- Two of these hold a stapler's driver blade and leaf spring under its driver arm, and locate them. That makes 1,000,000 a year.
- Stack, from the top: arm 0.8 mm, blade 0.35 mm, spring 0.5 mm; 1.65 mm in all.
- Holes: 3.7 mm in all three sheets, 8 mm apart. The arm's hole is countersunk at 90° to 4.6 mm.
- Room below: at full stroke another part comes to 2.7 mm below the arm's top face. The leaf bends away 3.9 mm behind the rear hole's centre.
- Load: the leaf's tip pries at the joint with 11 N, 27.4 mm behind an edge that lies 3.2 mm behind the rear hole's centre. If the rear fastener takes it alone, the pull is about 94 N. The blade's thrust goes directly into the arm.
- The arm and blade are already hard when they are joined, and must not be cracked or bent.

Hard, thin sheets must be joined without a heavy blow, so the rivet is hollow: a thin tail rolls over at low force. It is cold-headed from soft C10C steel, which suits a million pieces and can take the rolling.

- **Shank:** 3.6 mm outside and 2.8 mm inside, a 0.4 mm wall. It starts with 0.1 mm of play in the holes and swells to fill them when set, which locates the blade.
- **Head:** a 90° cone, 4.6 mm across, flush in the arm's countersink.
- **Tail:** rolled out to 5.0 mm and 0.4 mm thick. It ends 2.05 mm below the arm's top face, so 0.65 mm stays free at full stroke.

The shank's section is 4.0 mm², so a pull of 94 N gives only 23 MPa. The large diameter serves location, not strength.

The model, in FreeCAD:

```python
"""Rivet."""

import FreeCAD as App
import Part
from FreeCAD import Vector

ARM_T = 0.8
RIVET_D = 3.6
RIVET_BORE = 2.8
RIVET_HEAD = 4.6
RIVET_ROLL = 5
BLADE_T = 0.35
LEAF_T = 0.5


def rivet_profile(rolled=True):
    """Half section (r, z) of the tubular rivet, its head flush with z = 0."""
    r, bore, head, roll, wall = RIVET_D / 2, RIVET_BORE / 2, RIVET_HEAD / 2, RIVET_ROLL / 2, (RIVET_D - RIVET_BORE) / 2
    grip = ARM_T + BLADE_T + LEAF_T
    length = grip + wall * (roll ** 2 - bore ** 2) / (r ** 2 - bore ** 2)
    tail = [(r, -grip), (roll, -grip), (roll, -grip - wall), (bore, -grip - wall)] if rolled else [(r, -length), (bore, -length)]
    return [(bore + wall, 0), (head, 0), (r, r - head), *tail, (bore, -wall)]


rolled = True

points = [Vector(r, 0, z) for r, z in rivet_profile(rolled)]
section = Part.Face(Part.makePolygon(points + [points[0]]))
rivet = section.revolve(Vector(0, 0, 0), Vector(0, 0, 1), 360)

result = rivet
Part.show(result)
```
